A 200 kg battery stands in a forklift's chassis. Stops at its foot keep it in place with 3 mm of play each way; this part keeps its top from rocking.

- The battery is 655 mm high. Beside its top edge, 15 mm away, is the face of a steel cross beam.
- The battery has two M8 threads in its top, 45 mm from the beam's face and 140 mm apart.
- The beam has two M8 threads 45 mm above the battery's top, also 140 mm apart.
- A knock of 0.5 g puts about 490 N on the top, toward or away from the beam.
- It comes off whenever the battery is lifted out, with access from above and in front.
- One per truck, 150 a year.

Two faces at right angles, each with two threads, ask for an angle bracket. It is cut from 5 mm S235 by laser and bent once, with legs of 65 mm and a width of 200 mm. That leaves 20 mm of leg beyond each screw's centre and 30 mm beside it.

The 490 N pull bends the upright leg over about 43 mm, from the battery's top to the beam screws. That is 21 N m on the 182 x 5 mm that the slots leave, or 27 MPa, so it needs no ribs.

The battery may stand 3 mm either way, and the beam is welded in. All four holes are therefore slots, 9 x 17 mm, running away from the bend. They give 4 mm of adjustment each way, along the battery's top and up the beam. The bracket can then be screwed down flat on both faces. Sideways the slots give only about 1 mm each way, so the battery must first be centred between its stops.

CAD program (CadQuery, mm):

```python
"""Battery clamp."""

import cadquery as cq

SIDES = (-1, 1)
UP = (0, 0, 1)
AHEAD = (1, 0, 0)
CLEARANCE = {3: 3.4, 4: 4.5, 5: 5.5, 6: 6.6, 8: 9, 10: 11, 12: 13.5, 16: 17.5, 20: 22}


def both(x, y):
    return [(x, side * y) for side in SIDES]


CLAMP_T, CLAMP_LEG, CLAMP_W, CLAMP_HOLE, CLAMP_Y, CLAMP_SLOT = 5, 65, 200, 45, 70, 17

clamp = (
    cq.Workplane("XZ")
    .polyline([
        (0, 0), (CLAMP_LEG, 0), (CLAMP_LEG, CLAMP_T),
        (CLAMP_T, CLAMP_T), (CLAMP_T, CLAMP_LEG), (0, CLAMP_LEG),
    ])
    .close()
    .extrude(CLAMP_W / 2, both=True)
)
clamp = clamp.edges(cq.selectors.NearestToPointSelector((0, 0, 0))).fillet(2.2 * CLAMP_T)
clamp = clamp.edges(cq.selectors.NearestToPointSelector((CLAMP_T, 0, CLAMP_T))).fillet(1.2 * CLAMP_T)

for plane in (cq.Plane.XY(), cq.Plane((0, 0, 0), UP, AHEAD)):
    slots = (
        cq.Workplane(plane)
        .pushPoints(both(CLAMP_HOLE, CLAMP_Y))
        .slot2D(CLAMP_SLOT, CLEARANCE[8])
        .extrude(CLAMP_T)
    )
    clamp = clamp.cut(slots)

result = clamp
```
